The wooden pad that presses a sofa seat has to rock fore and aft on a level pin. This piece sits on the pad and holds the pin.

From the pin's axis:
- the pad's flat top is 36 mm below, with four 4.5 mm pilot holes on an 86 mm square, centred under the pin;
- the stem that comes down from the press has a tongue 24 mm wide with a bushed 12 mm bore. Its tip is flat 18 mm below the axis, over 25.6 mm fore and aft, and from there its flanks are coned at 30 degrees;
- the pin is 12 mm in diameter and grips 60.2 mm.

The pad swings freely and must stop at 30 degrees each way, against the tongue's flanks. It gets 750 N at every stroke and 2.3 kN if the pressure runs to its limit. Each machine has three, so 180 a year. Keep it free of sharp edges, since technicians change pads by hand.

Wood needs its load spread, and the pin needs two stiff lugs. I mill both from one block of 6061: a base of 110 × 110 × 12 mm with a fork on top. A welded bracket would need its pin holes bored after welding.

The base has four 6.6 mm holes on the 86 mm square for wood screws. The fork is 60 mm wide, leaving 0.2 mm in the pin's grip, with a gap of 24.4 mm for the 24 mm tongue.

The gap's floor lies 22 mm below the axis. There the coned flank lands along its length at 30 degrees, so the stop is a line and not a point. The floor still has 14 mm of metal under it.

Each lug is 17.8 mm thick. At 2.3 kN the pin presses on them with 2,300 / (12 × 35.6) = 5.4 MPa. The lugs' top edges are cut back by 7 mm, and tumbling rounds the rest before anodising.

The model, in FreeCAD:

```python
"""Seat bracket."""

import FreeCAD as App
import Part
from FreeCAD import Vector

X, Z = Vector(1, 0, 0), Vector(0, 0, 1)
BOTH = (-1, 1)
LEAD_IN = 0.5


def grid(dx, dy, z=0):
    """The corners of a rectangle of dx by dy; two points if one side is 0."""
    return sorted({(i * dx / 2, j * dy / 2, z) for i in BOTH for j in BOTH})


tongue_width, tongue_floor = 24, 22
base, drop, lugs, screws, hole = (110, 110, 12), 36, (60, 40), (86, 86), 6.6
LUG_TOP, LUG_CHAMFER, SIDE_PLAY = 15, 7, 0.2
PIN_D = 12


def block(xs, ys, zs):
    """A box; each size is a pair of limits, or a width about the middle."""
    spans = [sorted(s) if isinstance(s, tuple) else (-s / 2, s / 2) for s in (xs, ys, zs)]
    return Part.makeBox(*(s[1] - s[0] for s in spans), Vector(*(s[0] for s in spans)))


def slab(w, h, zs, radius):
    """A plate with round corners between two heights."""
    plate = block(w, h, zs)
    return plate.makeFillet(radius, [e for e in plate.Edges if e.BoundBox.ZLength > 0.1])


clevis_gap = tongue_width + 2 * SIDE_PLAY

piece = block(*lugs, (-drop, LUG_TOP))
top_edges = [
    e for e in piece.Edges
    if e.CenterOfMass.z > LUG_TOP - 0.01 and abs(e.CenterOfMass.y) > lugs[1] / 2 - 0.01
]
piece = piece.makeChamfer(LUG_CHAMFER, top_edges)
piece = piece.cut(block(clevis_gap, lugs[1], (-tongue_floor, LUG_TOP)))
piece = piece.fuse(slab(*base[:2], (-drop, base[2] - drop), 4)).removeSplitter()

across = lugs[0]
mouth = Vector(across / 2, 0, 0)
piece = piece.cut(Part.makeCylinder(PIN_D / 2, across, mouth, -X))
piece = piece.cut(Part.makeCone(PIN_D / 2 + LEAD_IN, PIN_D / 2, LEAD_IN, mouth, -X))
for point in grid(*screws, -drop):
    piece = piece.cut(Part.makeCylinder(hole / 2, base[2], Vector(*point), Z))

result = piece
Part.show(result)
```
